Design the part that holds a soft PVA sponge on the rotating holder of a wafer scrubber. Measure downward from the holder's shoulder, which is 32 mm across. Below it the holder has an M30 × 1 outside thread, 8 mm long, ending in a flat face. The sponge's flange, 28.5 mm across and 6 mm thick, lies against that face; its 24 mm body continues to 22 mm below the shoulder.

The sponge presses on the wafer with up to 2.4 N, gives by about 2 mm, and turns at 400 rpm in deionised water. Pin heads standing 1.8 mm above the wafer pass under the part. Keep it within 48 mm diameter. Operators change the sponge monthly with wet fingers and no tools. Yearly need: 80.

The sponge has to be clamped firmly, yet come free by hand, so I make a screwed cap with a knurled outside. It is turned from polypropylene bar, which stands in pure water without shedding metal; knurl, bore and thread are all lathe work.

The cap screws up until it meets the holder's shoulder, so hand force doesn't decide how hard the sponge is squeezed. Its inner ledge lies 12.5 mm below the shoulder. The holder's face is at 8 mm, which leaves 4.5 mm for the 6 mm flange: a squeeze of 1.5 mm.

Under the ledge is a 2.5 mm lip with a 24 mm hole for the sponge's body. The cap ends at 15 mm, so 7 mm of sponge stands out. Take off 2 mm of give and 1.8 mm of pin head, and about 3 mm of clearance remains. An outside diameter of 35 mm leaves 2.5 mm of wall behind the thread.

CAD program (FreeCAD, mm):

```python
"""Brush cap. z points up along its axis, and the holder's shoulder lies at z = 213.

The outside is drawn smooth; its knurl is left off.
"""

import FreeCAD as App
import Part
from FreeCAD import Vector

BRUSH_D = 24
BRUSH_FLANGE = (28.5, 6)
BRUSH_SQUEEZE = 1.5
BRUSH_BASE_Z = 213
BRUSH_THREAD = (30, 8, 1)
BRUSH_CAP_D = 35
BRUSH_CAP_LIP = 2.5
BRUSH_TOP = BRUSH_BASE_Z - BRUSH_THREAD[1]


def boss(diameter, zs):
    """Upright round boss or bore between two z."""
    return Part.makeCylinder(diameter / 2, abs(zs[1] - zs[0]), Vector(0, 0, min(zs)))


thread_bore = BRUSH_THREAD[0]

(d, _, pitch), ledge = BRUSH_THREAD, BRUSH_TOP - BRUSH_FLANGE[1] + BRUSH_SQUEEZE
cap = boss(BRUSH_CAP_D, (ledge - BRUSH_CAP_LIP, BRUSH_BASE_Z))
cap = cap.cut(boss(BRUSH_D, (ledge - BRUSH_CAP_LIP, BRUSH_BASE_Z)))
cap = cap.cut(boss(d - pitch, (ledge, BRUSH_BASE_Z)))
cap = cap.cut(boss(thread_bore, (BRUSH_TOP - 1.5 * pitch, BRUSH_BASE_Z)))

result = cap.removeSplitter()
Part.show(result)
```
